Round one side of each pole in a small mains motor goes a closed electrical turn that delays the flux there, so that the field rotates; with four to a motor, that makes 200,000 a year. It passes through a 24 mm high steel stack in two channels 2.1 mm wide, whose centres are 4.5 mm apart, in a plane 21.45 mm from the motor's axis. At both ends of the stack it has to fit between the rotor's end rings, of 19.6 mm radius, and the coil's insulation, which starts at a parallel plane 22.65 mm from the axis.

A delay in the flux needs a strong induced current, hence low resistance: I choose copper and the thickest round wire that the channels take, 2 mm. In the 3 mm between rotor and insulation it clears both.

The turn starts as a hairpin, pushed through the stack from below. Its two ends are then folded together over the top and TIG welded, because an open or poor joint would stop the current and with it the motor's starting torque. The legs are straight through the whole stack and the ends are half circles of 2.25 mm radius at the wire's centre, a bend that 2 mm copper takes without cracking. They rise 3.25 mm beyond the steel.

The part in CadQuery (millimetres):

```python
"""Shading ring. One shorted turn of copper wire: it goes in from below as a hairpin, whose ends are folded together and TIG welded.
It is drawn in the YZ plane about its own middle; the motor's axis is parallel to Z, 21.45 mm from that plane on the -X side."""

import cadquery as cq

LAMINA_T, LAMINAE = 0.5, 48  # electrical steel, each sheet insulated from the next
STACK = LAMINA_T * LAMINAE
SHADE_WIRE = 2
SHADE_SPAN = 4.5

loop = (
    cq.Workplane("YZ")
    .moveTo(SHADE_SPAN / 2, -STACK / 2)
    .lineTo(SHADE_SPAN / 2, STACK / 2)
    .threePointArc((0, STACK / 2 + SHADE_SPAN / 2), (-SHADE_SPAN / 2, STACK / 2))
    .lineTo(-SHADE_SPAN / 2, -STACK / 2)
    .threePointArc((0, -STACK / 2 - SHADE_SPAN / 2), (SHADE_SPAN / 2, -STACK / 2))
    .close()
)

ring = (
    cq.Workplane("XY", origin=(0, SHADE_SPAN / 2, -STACK / 2))
    .circle(SHADE_WIRE / 2)
    .sweep(loop)
)

result = ring
```
